- Job: drives the centre wheel of a robot's turret from a servo motor. A 36:1 reducer follows the wheel.
- Wheel: module 2, 100 teeth, 20° pressure angle, hardened, teeth thinned by 0.08. Its face lies 22 to 42 from the motor's flange.
- Centre distance 130.
- Motor shaft: plain, 22 diameter, from 21 to 45 from the flange.
- Room round the shaft: 72 diameter.
- Torque: 10.5 N m in work, 18 N m when the brake holds. Up to 3000 rpm, both ways, in grease.
- This gear pair may add at most 0.3 arcminutes of lost motion at the turret.
- 40 a year.

Centre distance and wheel leave one tooth count: 2 · 130/2 − 100 = 30. The tip circle is 64, which clears the 72 room by 4 all round.

At 18 N m the teeth carry 18/0.030 = 600 N. Over a 20 face that is about 42 MPa in bending, so strength isn't the problem. Wear is, with constant reversing at 3000 rpm. I hob the gear from 42CrMo4 and harden it by induction.

It is 22 wide and starts at the shaft's shoulder, so it overlaps the wheel by 1 on each side.

The bore is ground to 21.96 for a 0.04 press fit, with a lead-in at one end. At about 160 MPa of contact pressure that holds some 300 N m, so the shaft needs no key and the joint has no play.

The teeth are thinned by 0.08. With the wheel's 0.08 that is 0.16 at radius 100, or 0.15 arcminutes after the reducer.

The model, in build123d:

```python
"""Turret pinion. z = 0 is its end at the shaft's shoulder, 21 from the motor's flange, and z runs away from the flange."""

import math
from types import SimpleNamespace as Sizes
from build123d import *

def corners(x, y):
    return [(x, y), (-x, y), (-x, -y), (x, -y)]


LEAD = 0.5  # lead-in chamfer
PRESS = 0.04  # interference of a press fit
LARGE = Sizes(side=130, corner=164, radius=24, pilot=110, play=0.1, pilot_high=5, circle=145, bolt=8, shield=18, spigot=4, bore=108, length=150, stack=(-143, -43), winding=15, gap=62,
              rear=14, front_bearing=6205, rear_bearing=6204, seal=(25, 42, 7), rotor_seat=30, nose=(22, 21, 45), ties=corners(57, 30), tie=5, tie_length=25,
              cap_screws=corners(34, 57), cap_screw=(4, 12), washer=(44, 0.5, 2),
              brake=(90, 32, 18, 80, 4), encoder=(56, 22, 9, 47, 3), cap=62, plug=20, lead=49, wire=1.6, earth=(-24, 50))
GEARS_1 = Sizes(module=2, pinion=30, wheel=100, z=20, width=20, thin=0.08)


def turned(*outline, on=Plane.XY, mode=Mode.ADD):
    """Revolves an outline of (diameter, z) about the plane's normal; a third number chamfers that corner."""
    points = []
    for before, here, after in zip(outline[-1:] + outline, outline, outline[1:] + outline[:1]):
        b, h, a = (Vector(p[0] / 2, p[1]) for p in (before, here, after))
        points += [h + (b - h).normalized() * here[2], h + (a - h).normalized() * here[2]] if len(here) > 2 else [h]
    with BuildSketch(Plane(on.origin, on.x_dir, -on.y_dir)) as half:
        Polygon(*points, align=None)
    revolve(half.sketch, Axis(on.origin, on.z_dir), mode=mode)


def spur(module, teeth, backlash):
    """The outline of an involute gear, with a tooth on +x."""
    pitch, alpha = module * teeth / 2, math.radians(20)
    base, root, tip = pitch * math.cos(alpha), pitch - 1.25 * module, pitch + module
    involute = lambda r: math.tan(math.acos(base / r)) - math.acos(base / r) if r > base else 0
    half = lambda r: (math.pi * module / 2 - backlash) / (2 * pitch) + involute(pitch) - involute(r)
    spot = lambda r, a: (r * math.cos(a), r * math.sin(a))
    foot, step = max(base, root + 0.3 * module), math.tau / teeth
    heel = half(foot) + 0.2 * module / root
    flank, edges = (foot, (foot + tip) / 2, tip), []
    for a in (k * step for k in range(teeth)):
        edges += [Edge.make_line(spot(root, a - heel), spot(foot, a - half(foot))), Edge.make_three_point_arc(*(spot(r, a - half(r)) for r in flank)),
                  Edge.make_line(spot(tip, a - half(tip)), spot(tip, a + half(tip))), Edge.make_three_point_arc(*(spot(r, a + half(r)) for r in flank[::-1])),
                  Edge.make_line(spot(foot, a + half(foot)), spot(root, a + heel)), Edge.make_line(spot(root, a + heel), spot(root, a + step - heel))]
    return Face(Wire(edges))


g = GEARS_1
bore = LARGE.nose[0]

with BuildPart() as pinion:
    extrude(spur(g.module, g.pinion, g.thin), g.width + 2)
    turned((0, 0), (bore - PRESS + 2 * LEAD, 0), (bore - PRESS, LEAD), (bore - PRESS, g.width + 2), (0, g.width + 2), mode=Mode.SUBTRACT)

result = pinion.part
```
